Two sliding axes of a robot, one at 1.2 m/s and one at 0.8 m/s, each need a target at both ends of travel that holds an inductive M12 switch on from 79 mm before the end of stroke until 1 mm past it, 600 targets a year in all. They are fixed to aluminium profiles that can take M4 threads on the line of the switch; from the mounting face, the switch's end stands 10 mm off, and on one axis a fixed stop lug passes at the same 10 mm. On that axis guide blocks run 15 mm to one side of the line and the profile ends 13 mm to the other, and the switch's rated range is 4 mm.

One shape fits both axes if it is designed for the tighter one. The stroke asks for 80 mm of length. A height of 8 mm leaves a 2 mm gap to the switch, half its range, and the same 2 mm to the lug.

That lug rules out screw heads on top, so two M4 holes, 60 mm apart, are counterbored 4.4 mm for heads 4 mm high. Enough steel remains below to clamp on.

The width is 20 mm: 4 mm more than the 12 mm switch on each side, and still inside the guide blocks and the profile's edge.

I choose S235 because an inductive switch reaches furthest on plain steel, with a blued finish against rust. The bar is milled to length and height, and the ends stay square so that the switching edge is sharp.

CAD program (build123d, mm):

```python
"""Switch dog."""

from build123d import *

X, Y, Z = Vector(1, 0, 0), Vector(0, 1, 0), Vector(0, 0, 1)
CAM_L = 80
THREAD = {3: (0.5, 3.4, 5.5, 6.5), 4: (0.7, 4.5, 7, 8), 5: (0.8, 5.5, 8.5, 9.5), 6: (1, 6.6, 10, 11), 8: (1.25, 9, 13, 15), 10: (1.5, 11, 16, 18)}
SUNK = {4: 4.4, 5: 5.5, 6: 6.5, 8: 8.5}  # depth of a counterbore
DOG = (20, CAM_L, 8)


def about(centre, size):
    return centre - size / 2, centre + size / 2


def mid(span):
    return (span[0] + span[1]) / 2


def size_of(span):
    return span[1] - span[0]


def spot(axis, at, u, v):
    """The point at (u, v) across an axis: across X they are y and z, across Y x and z, across Z x and y."""
    return Vector(at, u, v) if axis.X else Vector(u, at, v) if axis.Y else Vector(u, v, at)


def facing(at, z, x=None):
    """The place whose z axis points along z."""
    return Plane(Vector(at), x_dir=x or (Y if abs(z.X) > 0.9 else X), z_dir=z).location


def block(xs, ys, zs, mode=Mode.ADD):
    with Locations((mid(xs), mid(ys), mid(zs))):
        Box(size_of(xs), size_of(ys), size_of(zs), mode=mode)


def rounds(axis, span, d, spots=((0, 0),), mode=Mode.ADD):
    with Locations(*[facing(spot(axis, mid(span), u, v), axis) for u, v in spots]):
        Cylinder(d / 2, size_of(span), mode=mode)


def bores(axis, span, d, spots=((0, 0),)):
    rounds(axis, span, d, spots, Mode.SUBTRACT)


DOG_SCREWS = [(0, -30), (0, 30)]

with BuildPart() as dog:
    block(about(0, DOG[0]), about(0, DOG[1]), (0, DOG[2]))
    bores(Z, (0, DOG[2]), THREAD[4][1], DOG_SCREWS)
    bores(Z, (DOG[2] - SUNK[4], DOG[2]), THREAD[4][3], DOG_SCREWS)

result = dog.part
```
